- Insulates one flank of a stator tooth from its coil; two per tooth, 720,000 a year.
- Datum: the tooth's centre line, with x measured outward from the motor's axis.
- Tooth: 4.4 mm wide and 40 mm long, from the underside of its shoe at x = 15.9 to the yoke at x = 23.7. The shoe is 5.8 wide.
- Coil: fills x = 16.2 to 23.4, and its inside is 4.9 wide.
- The next tooth's half of the slot begins on a line 15° from the centre line.
- A plastic cap, 4.4 wide, stands on each end of the tooth and has nothing else to keep it in line sideways.
- 200 V three-phase winding, up to 135 °C.

Between tooth and coil there is only 0.25 mm on each flank, too thin to mould over 40 mm. A 0.2 mm film fits, with 0.02 of play to the steel. It is polyester, bought in a class F grade for the 135 °C, die-cut flat and folded hot over a form.

The section is a channel. Its web covers the flank, and two lips turn away from the tooth. The inner lip runs under the shoe and on to 4.05 mm from the centre line, past the shoe's edge at 2.9, so the coil can't see bare steel there. The outer lip covers the yoke to 6.1 mm. Both stop about 0.2 short of the 15° line, so that they don't meet the next tooth's liner. The folds have a 0.2 mm inside radius.

At 41.4 long, it stands 0.7 out of the stack at each end. That lengthens the path from wire to steel, and a pair of these ends holds the cap between them.

The model, in build123d:

```python
"""Slot liner. A folded film that lines one side of the tooth and stands out at both ends of the stack."""

from build123d import *

STACK_L = 40
TOOTH_W = 4.4
SHOE_X = 15.9
YOKE_X = 23.7
LINER_T, LINER_R, LINER_PLAY, LINER_OVER, LINER_TIPS = 0.2, 0.2, 0.02, 0.7, (4.05, 6.1)
LINER_L = STACK_L + 2 * LINER_OVER

x0, x1, y, t, (shoe, yoke) = SHOE_X + LINER_PLAY, YOKE_X - LINER_PLAY, TOOTH_W / 2 + LINER_PLAY, LINER_T, LINER_TIPS
with BuildPart() as liner:
    with BuildSketch() as section:
        Polygon((x0, y), (x1, y), (x1, yoke), (x1 - t, yoke), (x1 - t, y + t), (x0 + t, y + t), (x0 + t, shoe), (x0, shoe), align=None)
        outside, inside = section.vertices().group_by(Axis.Y)[:2]
        fillet(outside, LINER_R + t)
        fillet(inside, LINER_R)
    extrude(amount=LINER_L / 2, both=True)

result = liner.part
```
